- Job: seat a gas muscle, which leans 8 degrees, squarely on the flat steel shelf of a lifting aid worn on the back.
- Datum: the axis of the muscle's stem, 11.96 mm in diameter.
- Above: a flat shoulder, 29.5 mm across. A 4 mm dowel stands 7 mm out of it, parallel to the stem and 9 mm from its axis, on the side where the gap to the shelf is widest.
- Below: the shelf, 2.5 mm thick, with a 13.5 mm hole for the stem and a notch for the dowel. The dowel must enter the notch by at least 1.5 mm and not come out underneath.
- A second stem stands 38 mm away.
- Load: an M8 nut on the stem, tightened to 5 N m, and a muscle pull of up to 800 N.
- Sweat and disinfectant wipes.
- 400 a year.

The lean calls for one square face and one at 8 degrees, which a saw gives directly: 26 mm bar in 304 stainless, cut square at one end and mitred at the other. No milling is needed, and the steel stands sweat.

The dowel sets the thickness. It stands out 7 mm and must reach 1.5 mm into the shelf, so the ring may be 5.5 mm thick there at most. With 4 mm on the axis it is 5.3 mm at the dowel, which leaves 1.7 mm in the notch and stays inside the 2.5 mm shelf. The ring runs from 5.8 mm down to 2.2 mm.

Both holes follow the stem, not the mitred face: 12.1 mm to centre the ring and 4.1 mm for the dowel. The nut clamps with about 5/(0.2 x 0.008) = 3.1 kN. Over some 400 mm² that is 8 MPa, so strength decides nothing. At 26 mm the ring stays under the shoulder and 12 mm clear of its neighbour.

CAD program (CadQuery, mm):

```python
"""Wedge ring. Seats a leaning muscle square on the shelf. The stem centres it, and the dowel passes through its thick side into a notch of the shelf."""

import cadquery as cq

MUSCLE_LEAN = 8
PIN = (4, 12)
PIN_AT = 9
PIN_PLAY = 0.1
WEDGE_D, WEDGE_BORE, WEDGE_H = 26, 12.1, 4


ring = (
    cq.Workplane("XY")
    .circle(WEDGE_D / 2)
    .circle(WEDGE_BORE / 2)
    .pushPoints([(-PIN_AT, 0)])
    .circle((PIN[0] + PIN_PLAY) / 2)
    .extrude(WEDGE_H, both=True)
)
above = (
    cq.Workplane("XY")
    .box(2 * WEDGE_D, 2 * WEDGE_D, WEDGE_D, centered=(True, True, False))
    .rotate((0, 0, 0), (0, 1, 0), -MUSCLE_LEAN)
)

result = ring.intersect(above)
```
